This part seals the gap between a lamp housing and its diffuser, above the wafer in a pre-aligner. LED light must leave only through the diffuser, no dust may fall out of the lamp, and the diffuser must not rattle.

Take the middle of the lamp's chamber as datum. The chamber is open downward, 91 x 20.5 mm with corners of 4.5 mm radius, in a flat aluminium face. The diffuser is an acrylic plate of 93.5 x 38 mm, 2 mm thick, with 7 mm corners. Six metal bushes with stems of 4.2 mm pass through the gap, at 0 and ±37 mm lengthwise and ±14 mm across. They hold the diffuser 0.7 mm from the housing, and their collars take whatever force the seal gives back.

Nothing moves in use. The air is that of a clean room, at 15 to 35 °C, and the diffuser is wiped with water. Yearly need: 400.

The gap is 0.7 mm and the diffuser is thin, so the seal must be soft. I take closed-cell foam 1 mm thick, which is squeezed by 30%. Foam that gives 20 to 35 kPa at that squeeze presses with 1,590 mm² x 0.02 to 0.035 = 32 to 56 N, or at most about 9 N at each bush. That is an estimate to be tested.

The foam is white, as its inner edge borders the lit chamber and should return light.

It is laser-cut from sheet, with the diffuser's outline. The opening is as wide as the chamber but only 90.5 mm long. That leaves a web of 1.5 mm at each end, of which 1.25 mm lies on the housing, so the ring stays closed all round.

Six holes of 4.2 mm fit the bushes' stems, which therefore hold the gasket in place. Between each hole and the opening 1.65 mm of foam remains.

The part in build123d (millimetres):

```python
"""Diffuser gasket. Soft white closed-cell foam, drawn free. It shuts the LEDs' chamber off from the wafer, and keeps the diffuser still."""

from build123d import *

FOAM_T = 1
BUSH_D = 4.2
CHAMBER = (91, 20.5, 4.5)
DIFFUSER = (93.5, 38, 7)
FOAM_WEB = 1.5
DIFFUSER_SCREWS = (37, 28, 3, 2)  # pitches and counts; the middle pair keeps the foam from bowing it

with BuildPart() as gasket:
    with BuildSketch():
        RectangleRounded(*DIFFUSER)
        RectangleRounded(DIFFUSER[0] - 2 * FOAM_WEB, *CHAMBER[1:], mode=Mode.SUBTRACT)
        with GridLocations(*DIFFUSER_SCREWS):
            Circle(BUSH_D / 2, mode=Mode.SUBTRACT)
    extrude(amount=FOAM_T)

result = gasket.part
```
